This is the rear lower member of a printer's lifting frame; six a year. A 60 mm square aluminium beam, 800 long, lies on it. Datum: the ledge's underside, below the beam's middle; x along the beam, y outwards.

- End plates, 12 thick, close both ends at x = ±400. They are located by 10 mm dowels at y = -74, 10 above the datum, in holes reamed through both pieces once the frame is aligned and bolted.
- Lift posts of 25 mm stand below at (±300, -20), and stop pillars of 16 mm at (±200, -20). Both have M8 threads in their tops.
- A bearing plate hangs below, with holes at (353, -45), (353, 12) and (388, 12). A belt idler hangs at (-384.5, -60) and (-334.5, -60). These use M6.
- Buffers sit on top, with M5 screws at y = -73 and -59, x = -320 and 290.

The top face is 20 mm above the datum. Each post pushes up to 350 N, pulls up to 425 N and must stand square. Indoors, painted.

Posts, pillars, bearing and idler all take their position from this piece, so it is milled from one 6061-T6 plate, 800 x 115 x 20. It reaches 30 mm outwards, flush with the beam, and 85 mm inwards, where a shelf of 55 mm carries the idler and the buffers.

Each post enters a 25 mm bore, 5 mm deep, which locates it while the face squares it. Its M8 screw comes from above, where the beam will lie, so the head is sunk 8.5 mm. That leaves a web of 20 - 5 - 8.5 = 6.5 mm, ample for 425 N. The pillars are screwed the same way, and all these go in before the beam.

The beam is then held from below by four sunk M8 screws, 160 apart. Threads for the hung parts and the buffers are 12 mm deep, so they stay blind. The dowel holes at the ends are 14 mm deep.

The model, in CadQuery:

```python
"""Rear ledge."""

import cadquery as cq

SIDES = (-1, 1)
PITCH = {5: 0.8, 6: 1}
CLEARANCE = {8: 9}
COUNTERBORE = {8: 14}


def both(half, middle=0):
    return (middle - half, middle + half)


post_x = 300
post_y = 370
post_d = 25
post_seat = 5
gap_xs = both(200)  # two stop pillars here and two on the opposite ledge, so that the screen is levelled both ways
frame_half, frame_y, beam, end_t = 400, 420, 60, 12
ledge_t = 20
ledge_y = 305
beam_y = frame_y - beam / 2
dowel_d = 10
dowel_l = 24
ledge_dowel_y = 316
shaft_x = 423
pulley_teeth = 25
belt_pitch = 5
idler_y = 330
stroke_belt_l = 1690
idler_x = shaft_x - (stroke_belt_l - pulley_teeth * belt_pitch) / 2
pillow_y = 338
bearing_screws = [(-70, 7), (-70, 64), (-35, 64)]
idler_screw = 25
bridge_x = 120
stroke_range = (-360, 90)
carriage_l = 90
bumper_t, end_stop_y = 3, 324
end_stop_xs = (bridge_x + stroke_range[0] - carriage_l / 2 - bumper_t, bridge_x + stroke_range[1] + carriage_l / 2 + bumper_t)
end_stop_screws = [(32, v) for v in both(7)]


def across(y):
    return y - beam_y


def tapped(body, plane, points, m, depth, way):
    """Blind threads, drilled two and a half pitches deeper."""
    pitch = PITCH[m]
    drill = round(m - pitch + 0.001, 1)
    return (
        body.copyWorkplane(plane)
        .pushPoints(points).circle(m / 2).cutBlind(way * depth)
        .copyWorkplane(plane)
        .pushPoints(points).circle(drill / 2).cutBlind(way * (depth + 2.5 * pitch))
    )


bottom = cq.Workplane("XY")
top = cq.Workplane("XY", origin=(0, 0, ledge_t))

plate = cq.Workplane("XY", origin=(0, across(ledge_y), 0)).box(
    2 * frame_half, frame_y - ledge_y, ledge_t, centered=(True, False, False)
)

# posts and stop pillars
plate = (
    plate.copyWorkplane(top)
    .pushPoints([(x, across(post_y)) for x in both(post_x) + gap_xs])
    .cboreHole(CLEARANCE[8], COUNTERBORE[8], 8.5)
    .copyWorkplane(bottom)
    .pushPoints([(x, across(post_y)) for x in both(post_x)])
    .circle(post_d / 2)
    .cutBlind(post_seat)
)

# end dowels
for s in SIDES:
    plate = (
        plate.copyWorkplane(cq.Workplane("YZ", origin=(s * frame_half, 0, 0)))
        .pushPoints([(across(ledge_dowel_y), ledge_t / 2)])
        .circle(dowel_d / 2)
        .cutBlind(-s * (dowel_l - end_t + 2))
    )

# beam screws, sunk from below
plate = (
    plate.copyWorkplane(bottom)
    .rarray(160, 1, 4, 1).circle(CLEARANCE[8] / 2).cutBlind(ledge_t)
    .copyWorkplane(bottom)
    .rarray(160, 1, 4, 1).circle(COUNTERBORE[8] / 2).cutBlind(8.5)
)

# bearing and idler screws
bearing_points = [(shaft_x + x, across(pillow_y + y)) for x, y in bearing_screws]
idler_points = [(x, across(idler_y)) for x in both(idler_screw, idler_x)]
plate = tapped(plate, bottom, bearing_points + idler_points, 6, 12, 1)

# end stop screws
end_stop_points = [(x + s * u, across(end_stop_y + v)) for s, x in zip(SIDES, end_stop_xs) for u, v in end_stop_screws]
plate = tapped(plate, top, end_stop_points, 5, 12, -1)

result = plate
```
